The steered rear axle of a field rover hangs under the tail by this part, which lies against the floor's underside.

Positions: mm ahead of the frame's rear face, and from the centreline, plus to the rover's left.
- Four M8 bolts come down through frame tubes: 100 ahead at ±110, and 10 ahead at ±28.
- Two 8 mm upright webs carry the axle beam. They meet this part at ±98, from 2 to 98 ahead.
- Air slots in the floor, 40 to 84 ahead and from −33 to +69 across, must stay open.
- Cable glands stand from 118 ahead onward.
- An M4 nut, 7 mm across flats, hangs under the floor 32 ahead at −73.
- Wheel load, 1,570 N, pushes up. If one wheel carries it alone, the far web pulls down with 1.7 kN. At full traction each rear bolt is pulled with 580 N.
- Nuts below would be buried in mud.

Ten a year.

Upward load presses on the frame, so traction sizes the rear strip. It pulls on the rear bolts, which sit 70 mm inboard of the webs: 580 N × 70 mm = 41 N m. The rear strip is 28 mm wide and 8 mm thick. With the bolt hole taken out it has 213 mm³, so about 190 MPa, a little over half of S355's yield. The front strip is 22 mm wide: 1.7 kN × 12 mm gives about 140 MPa. How much of that pull reaches the rear strip is to be measured.

The middle is open, 184 × 67 mm. That keeps the air slots free, clears the M4 nut by 2 mm and saves 0.8 kg. The outside is 244 × 117 mm and stops 3 mm short of the glands.

The plate is laser-cut and welded to the webs. The four M8 threads are tapped afterwards, so welding cannot pull them out of line. Eight millimetres gives a full diameter of thread and does away with nuts below.

CAD program (OpenSCAD, mm):

```openscad
// Saddle. x runs to the rover's left from the centreline, y toward the tail with the frame's rear face at 900, and z up from the plate's underside.

$fn = 96;

TUBE = 20;
LENGTH = 900;
HALF = 120;
RAIL_X = HALF - TUBE / 2;
RING_Y = LENGTH - TUBE / 2;
HANGER_BOLT_X = 28;
SADDLE_T = 8;
SADDLE_FRONT = 785;
SADDLE_BOLT_Y = 800;
SIDES = [1, -1];
SADDLE_BOLTS = [
    for (p = [[RAIL_X, SADDLE_BOLT_Y], [HANGER_BOLT_X, RING_Y]], s = SIDES)
        [s * p[0], p[1]]
];
SADDLE_BOLT_D = 8;

module panel(x0, x1, y0, y1, radius = 2) {
    translate([x0 + radius, y0 + radius])
        offset(r = radius)
            square([x1 - x0 - 2 * radius, y1 - y0 - 2 * radius]);
}

linear_extrude(height = SADDLE_T)
    difference() {
        panel(-HALF - 2, HALF + 2, SADDLE_FRONT, LENGTH + 2, 6);
        for (p = SADDLE_BOLTS)
            translate(p)
                circle(d = SADDLE_BOLT_D);
        panel(-92, 92, SADDLE_FRONT + 22, LENGTH - 26, 10);
    }
```
